Middle section of a sealed model-car servo housing; mud and petrol; 20,000 yearly. x from mid-length, z from the servo's floor; axes at y = 0.
- Fits a 67 x 31 mm opening.
- Lid joins at z 3, gear cover at z 38.5; 1 mm cord seals; four 2.5 mm screws at 59.2 x 23.2.
- Cover's locating hole: 3.02 mm, x 28; its tongue, down to z 36.8, is 27.78 mm wide at x -18.5.
- x -18.5: 9 mm shaft bush, z 32.3 to 36.8; sensor beneath, 6 mm pilot, screws 18.4 apart.
- x -2.4: 5 mm pin bush, z 34.3 to 37.3; 24.9 mm wheel from z 37.4.
- x 12: motor 24.4 x 29, face z 33.3, 6.4 mm boss, screws 17 apart, pinion to z 39.6. Above, a fixed 3 mm pin, shoulder z 43.9, inside an 11 mm cup.
- Stop pin, 3.15 mm, radius 8 about the shaft, down to z 37.6: 440 N at 90° each way.
- Board top z 10.7; lead at -x end, z 5.1.

Everything here hangs on the distances between three axes, so one moulding carries all their lower seats. PA6-GF30 stands petrol, and 20,000 a year pays for the mould.

A 2 mm deck at z 36.8 divides the gears from the motor. One stepped bore centres both the shaft bush and the sensor's pilot. The motor's boss sits in a closed bore with 0.04 mm of play.

The upper pin stands on a hood over the motor's pinion. The hood is only half a cone, because the 24.9 mm wheel needs the other side. Its nose overhangs no further than the motor's bore, so a core from below can form it.

A curved wall ends in two cradles for the stop pin: 440 N over 3.15 x 3.8 mm is 37 MPa. A 3 mm peg locates the cover at one end; beside the shaft, the 27.8 mm rebate takes the cover's tongue with 0.02 mm of play and keeps it from turning about the peg.

The screw holes are cored from both ends and meet at z 21, which keeps the core pins short. They pass outside the seal grooves. The main walls have 0.5° of draft.

The model, in FreeCAD:

```python
"""Middle case."""

import math

import FreeCAD as App
import Part
from FreeCAD import Vector

CASE_L, CASE_W, CORNER_R, DRAFT = 66, 30, 2, 0.5
LID_Z, SEAM_Z, SEAM_BREAK = 3, 38.5, 0.15
ROOM_L, ROOM_W, ROOM_CUT, ROOM_R, INSIDE_R = 62, 26, 7.7, 2, 0.6
DECK_Z = 36.8
DECK_T = 2
TONGUE_W = 0.8
SEAM_PLAY = 0.1
PEG_X = 28
PEG_D = 3
PEG_H = 3
SPIGOT_PLAY = 0.15
GROOVE_W = 1.3
GROOVE_H = 0.72
SCREW_PITCH = (59.2, 23.2)
SCREW_HOLE = 2.8
SCREW_WAIST_Z = 21
MESH_1 = (0.4, 11, 61, 0.1)
MESH_4 = (0.7, 13, 33, 0.06)
SHIFT = 0.4  # pinions are shifted out, wheels in
OUTPUT_X = -18.5
CENTRE_X = OUTPUT_X + MESH_4[0] * (MESH_4[1] + MESH_4[2]) / 2
MOTOR_X = CENTRE_X + MESH_1[0] * (MESH_1[1] + MESH_1[2]) / 2
PIN_D = 3
PIN_BUSH_D = 5
PIN_BUSH_L = 3
PIN_BOSS_D = 8.4
DECK_BUSH_Z = 34.3
LEAD_IN = 0.3
HOOD_D, HOOD_NOSE_D, HOOD_DRAFT, HOOD_CEILING_Z, HOOD_Z, HOOD_SOCKET = 10, 6, 3, 40, 43.9, 3
TIP_ROOM, FIRST_GEAR_SLIDE = 0.5, 1.3  # the first gear slides in under the hood's nose
STOP_R = 8
STOP_PIN_D = 3.15
STOP_TRACK, STOP_WALL, STOP_TOP_Z, STOP_Y, STOP_REACH = 0.4, 1.8, 41.7, (5.2, 12.2), 8  # wall and shoulders on the deck, from the output axis
BUSH_D = 9
BUSH_Z = 32.3
BUSH_BOSS_D = 12.6
MOTOR_D = 24.4
MOTOR_Z = 33.3
MOTOR_BOSS_D = 6.4
MOTOR_SCREW_PITCH = 17
MOTOR_SCREW_D = 2.5
POCKET_PLAY, POCKET_WALL, POCKET_Z, POCKET_OPENING, PILOT_PLAY = 0.3, 1.6, 18, 16, 0.04
POT_Z = 25.2
POT_PILOT_D = 6
POT_EAR_T = 1
POT_EAR_W = 4.8
POT_SCREW_PITCH = 18.4
POT_FLOOR_Z = 31.2
POT_SCREW_PILOT = 1.8
BOARD_Z = 9.5
BOARD_T = 1.2
LEDGE_X, LEDGE_W, LEDGE_Y, KEY_Y, KEY_Z = (-21.5, -5), 1.6, 11, 11.7, 8.7
NOTCH_W = 7
NOTCH_Z = 7.2
UNDER_DECK_Z = DECK_Z - DECK_T
REBATE = TONGUE_W + SEAM_PLAY


def drawn_in(height, draft=DRAFT):
    """How far a drafted wall leans in over a height."""
    return height * math.tan(math.radians(draft))


def drafted_round(x, y, r, z, end, draft=DRAFT):
    """A round of radius r at height z that narrows towards height end, up or down."""
    height = abs(end - z)
    return Part.makeCone(r, r - drawn_in(height, draft), height, Vector(x, y, z), Vector(0, 0, 1 if end > z else -1))


def drafted_block(x, y, length, width, z, end):
    """A block centred on (x, y), of full size at height z, that narrows towards height end, up or down."""
    a, b, height = length / 2, width / 2, abs(end - z)
    lean = drawn_in(height)
    block = Part.makeWedge(-a, 0, -b, lean - b, lean - a, a, height, b, b - lean, a - lean)
    block.Placement = App.Placement(Vector(x, y, z), App.Rotation(Vector(1, 0, 0), 90 if end > z else -90))
    return block


def edges_at(part, z):
    return [e for e in part.Edges if abs(e.BoundBox.ZMin - z) < 0.01 and abs(e.BoundBox.ZMax - z) < 0.01]


def rims_at(part, z, d):
    return [e for e in edges_at(part, z) if isinstance(e.Curve, Part.Circle) and abs(2 * e.Curve.Radius - d) < 0.02]


def span(heights):
    return heights[1] - heights[0]


def rounded(corners, r, z):
    """The outline at height z that runs round the corners at distance r; they are listed counterclockwise."""
    points = [Vector(x, y, z) for x, y in corners]
    up = Vector(0, 0, 1)
    edges = []
    for before, p, after in zip(points[-1:] + points[:-1], points, points[1:] + points[:1]):
        n0 = (p - before).cross(up).normalize()
        n1 = (after - p).cross(up).normalize()
        middle = (n0 + n1).normalize()
        edges.append(Part.Arc(p + n0 * r, p + middle * r, p + n1 * r).toShape())
        edges.append(Part.LineSegment(p + n1 * r, after + n1 * r).toShape())
    return Part.Wire(edges)


def shell(z, inset=0.0):
    """The outline of the case at height z, drawn in all round."""
    x, y = CASE_L / 2 - CORNER_R, CASE_W / 2 - CORNER_R
    return rounded([(x, -y), (x, y), (-x, y), (-x, -y)], CORNER_R - inset, z)


def room(z, grown=0.0):
    """The outline of the room inside the case at height z, grown all round."""
    x, y, cut = ROOM_L / 2 - ROOM_R, ROOM_W / 2 - ROOM_R, ROOM_CUT - ROOM_R * (2 - math.sqrt(2))
    corners = [
        (x, cut - y), (x, y - cut), (x - cut, y), (cut - x, y),
        (-x, y - cut), (-x, cut - y), (cut - x, -y), (x - cut, -y),
    ]
    return rounded(corners, ROOM_R + grown, z)


def room_slab(z, height, grown):
    return Part.Face(room(z, grown)).extrude(Vector(0, 0, height))


def wheel(mesh):
    return dict(module=mesh[0], count=mesh[2], shift=-SHIFT)


def tip_d(gear):
    return gear["module"] * (gear["count"] + 2 + 2 * gear["shift"])


def first_wheel_room(slid=0.0):
    """The round that the first wheel keeps clear above the deck, or that it needs before it is slid home."""
    return drafted_round(CENTRE_X - slid, 0, tip_d(wheel(MESH_1)) / 2 + TIP_ROOM, DECK_Z, HOOD_Z, -DRAFT)


def hood():
    """Half a cone behind the motor's pinion. Its nose overhangs no further than the motor's pilot, through which the core forms it."""
    cone = drafted_round(MOTOR_X, 0, HOOD_D / 2, DECK_Z, HOOD_Z, HOOD_DRAFT)
    cone = cone.cut(first_wheel_room())
    nose = drafted_round(MOTOR_X, 0, HOOD_NOSE_D / 2, HOOD_CEILING_Z, HOOD_Z)
    return cone.fuse(nose).removeSplitter()


def motor_pilot():
    """The closed bore that centres the motor's boss, and the pinion's room above it."""
    r = (MOTOR_BOSS_D + PILOT_PLAY) / 2
    bore = Part.makeCylinder(r, DECK_Z - MOTOR_Z, Vector(MOTOR_X, 0, MOTOR_Z))
    return bore.fuse(drafted_round(MOTOR_X, 0, r, DECK_Z, HOOD_CEILING_Z))


def stop_wall():
    """A wall round the stop pin's track, which ends in two shoulders with a cradle each."""
    track = STOP_R + STOP_PIN_D / 2 + STOP_TRACK
    height = STOP_TOP_Z - DECK_Z
    wall = drafted_round(OUTPUT_X, 0, track + STOP_WALL, DECK_Z, STOP_TOP_Z)
    wall = wall.cut(drafted_round(OUTPUT_X, 0, track, DECK_Z, STOP_TOP_Z, -DRAFT))
    # The half ring runs on 1 mm into the shoulders
    wall = wall.common(Part.makeBox(CASE_W, CASE_W, height, Vector(OUTPUT_X + 1 - CASE_W, -CASE_W / 2, DECK_Z)))
    shoulders = [
        drafted_block(OUTPUT_X + STOP_REACH / 2, side * sum(STOP_Y) / 2, STOP_REACH, span(STOP_Y), DECK_Z, STOP_TOP_Z)
        for side in (1, -1)
    ]
    wall = wall.multiFuse(shoulders).removeSplitter()
    wall = wall.cut(first_wheel_room(FIRST_GEAR_SLIDE))
    for side in (1, -1):
        wall = wall.cut(Part.makeCylinder(STOP_PIN_D / 2, height, Vector(OUTPUT_X, side * STOP_R, DECK_Z)))
    return wall


board_top, ear_seat = BOARD_Z + BOARD_T, POT_Z + POT_EAR_T
pot_screws = [(OUTPUT_X + side * POT_SCREW_PITCH / 2, 0) for side in (-1, 1)]

case = Part.makeLoft([shell(LID_Z), shell(SEAM_Z, drawn_in(SEAM_Z - LID_Z))], True, True)
case = case.makeChamfer(SEAM_BREAK, edges_at(case, SEAM_Z) + edges_at(case, LID_Z))

# Room below the deck, and the seats of both seam rings
motor_room = Part.makeLoft([room(LID_Z), room(UNDER_DECK_Z, -drawn_in(UNDER_DECK_Z - LID_Z))], True, True)
motor_room = motor_room.makeFillet(INSIDE_R, edges_at(motor_room, UNDER_DECK_Z))
case = case.cut(motor_room)
case = case.cut(room_slab(LID_Z, GROOVE_H, GROOVE_W - SPIGOT_PLAY))
case = case.cut(room_slab(DECK_Z - GROOVE_H, SEAM_Z - DECK_Z + GROOVE_H, REBATE))
case = case.fuse(room_slab(DECK_Z - GROOVE_H, GROOVE_H, REBATE - GROOVE_W)).removeSplitter()

# Peg that locates the cover, and the end stops
peg = Part.makeCylinder(PEG_D / 2, PEG_H, Vector(PEG_X, 0, DECK_Z))
peg = peg.makeChamfer(LEAD_IN, edges_at(peg, DECK_Z + PEG_H))
case = case.fuse(peg)
case = case.fuse(stop_wall()).removeSplitter()

# Round pocket of the motor: two arcs, tied to the side walls
pocket = drafted_round(MOTOR_X, 0, MOTOR_D / 2 + POCKET_PLAY + POCKET_WALL, UNDER_DECK_Z, POCKET_Z)
pocket = pocket.fuse(drafted_block(MOTOR_X, 0, POCKET_OPENING + 2 * POCKET_WALL, ROOM_W + 1, UNDER_DECK_Z, POCKET_Z))
pocket = pocket.removeSplitter()
pocket = pocket.cut(drafted_round(MOTOR_X, 0, MOTOR_D / 2 + POCKET_PLAY, POCKET_Z, UNDER_DECK_Z))
pocket = pocket.cut(drafted_block(MOTOR_X, 0, POCKET_OPENING, CASE_L, POCKET_Z, UNDER_DECK_Z))
case = case.fuse(pocket).removeSplitter()

# Seat of the motor, and the hood that carries the short pin above its pinion
seat_t = UNDER_DECK_Z - MOTOR_Z
seat = Part.makeBox(
    2 * MOTOR_SCREW_D, MOTOR_SCREW_PITCH, seat_t,
    Vector(MOTOR_X - MOTOR_SCREW_D, -MOTOR_SCREW_PITCH / 2, MOTOR_Z),
)
seat = seat.multiFuse([
    Part.makeCylinder(MOTOR_SCREW_D, seat_t, Vector(MOTOR_X, MOTOR_SCREW_PITCH / 2, MOTOR_Z)),
    Part.makeCylinder(MOTOR_SCREW_D, seat_t, Vector(MOTOR_X, -MOTOR_SCREW_PITCH / 2, MOTOR_Z)),
    Part.makeCylinder(HOOD_D / 2, seat_t, Vector(MOTOR_X, 0, MOTOR_Z)),
]).removeSplitter()
case = case.fuse(seat)
case = case.fuse(hood()).removeSplitter()
case = case.cut(motor_pilot()).removeSplitter()
case = case.makeChamfer(LEAD_IN, rims_at(case, MOTOR_Z, MOTOR_BOSS_D + PILOT_PLAY))
case = case.cut(Part.makeCylinder(PIN_D / 2, HOOD_SOCKET, Vector(MOTOR_X, 0, HOOD_Z - HOOD_SOCKET)))
case = case.makeChamfer(LEAD_IN, rims_at(case, HOOD_Z, PIN_D))
for side in (1, -1):
    case = case.cut(Part.makeCylinder(SCREW_HOLE / 2, DECK_Z - MOTOR_Z, Vector(MOTOR_X, side * MOTOR_SCREW_PITCH / 2, MOTOR_Z)))

# Boss of the centre pin's bush, tied to the nearer screw boss
boss_z = MOTOR_Z + 0.2
boss = Part.makeCylinder(PIN_BOSS_D / 2, UNDER_DECK_Z - boss_z, Vector(CENTRE_X, 0, boss_z))
boss = boss.fuse(Part.makeBox(
    CENTRE_X - pot_screws[1][0], 2 * LEDGE_W, UNDER_DECK_Z - boss_z,
    Vector(pot_screws[1][0], -LEDGE_W, boss_z),
)).removeSplitter()
case = case.fuse(boss).removeSplitter()
case = case.cut(Part.makeCylinder(PIN_BUSH_D / 2, PIN_BUSH_L, Vector(CENTRE_X, 0, DECK_BUSH_Z)))

# Boss of the output bush, and the potentiometer's two screw bosses
case = case.fuse(drafted_round(OUTPUT_X, 0, BUSH_BOSS_D / 2, UNDER_DECK_Z, POT_FLOOR_Z))
case = case.fuse(drafted_block(OUTPUT_X, 0, POT_SCREW_PITCH, LEDGE_W, UNDER_DECK_Z, POT_FLOOR_Z)).removeSplitter()
for x, y in pot_screws:
    case = case.fuse(drafted_round(x, y, POT_EAR_W / 2, UNDER_DECK_Z, ear_seat))
tie_l = pot_screws[0][0] + ROOM_L / 2
case = case.fuse(drafted_block(pot_screws[0][0] - tie_l / 2, 0, tie_l, LEDGE_W, UNDER_DECK_Z, ear_seat)).removeSplitter()
for x, y in pot_screws:
    case = case.cut(drafted_round(x, y, POT_SCREW_PILOT / 2, ear_seat, UNDER_DECK_Z))

# One stepped bore centres both the bush and the potentiometer's pilot
for d, bottom in ((BUSH_D, BUSH_Z), (POT_PILOT_D + PILOT_PLAY, POT_FLOOR_Z)):
    case = case.cut(Part.makeCylinder(d / 2, DECK_Z - bottom, Vector(OUTPUT_X, 0, bottom)))
case = case.removeSplitter()
case = case.makeChamfer(
    LEAD_IN,
    rims_at(case, DECK_Z, BUSH_D) + rims_at(case, DECK_Z, PIN_BUSH_D) + rims_at(case, POT_FLOOR_Z, POT_PILOT_D + PILOT_PLAY),
)

# Ledges of the board; one runs on as a key into the board's notch
for x in LEDGE_X:
    for side in (1, -1):
        y = side * (LEDGE_Y + ROOM_W / 2) / 2
        case = case.fuse(drafted_block(x, y, LEDGE_W, ROOM_W / 2 - LEDGE_Y + 0.6, UNDER_DECK_Z, board_top))
key_w = ROOM_W / 2 - KEY_Y + 0.3
case = case.fuse(drafted_block(LEDGE_X[0], KEY_Y + key_w / 2, LEDGE_W - 0.5, key_w, board_top, KEY_Z)).removeSplitter()

# Holes of the case screws, cored from both ends
for x in (-SCREW_PITCH[0] / 2, SCREW_PITCH[0] / 2):
    for y in (-SCREW_PITCH[1] / 2, SCREW_PITCH[1] / 2):
        for end_z in (LID_Z, SEAM_Z):
            r = SCREW_HOLE / 2 + drawn_in(abs(SCREW_WAIST_Z - end_z))
            case = case.cut(drafted_round(x, y, r, end_z, SCREW_WAIST_Z))

# Notch for the grommet
case = case.cut(drafted_block(-(CASE_L + ROOM_L) / 4, 0, CASE_L - ROOM_L, NOTCH_W, LID_Z, NOTCH_Z))

result = case.removeSplitter()
Part.show(result)
```
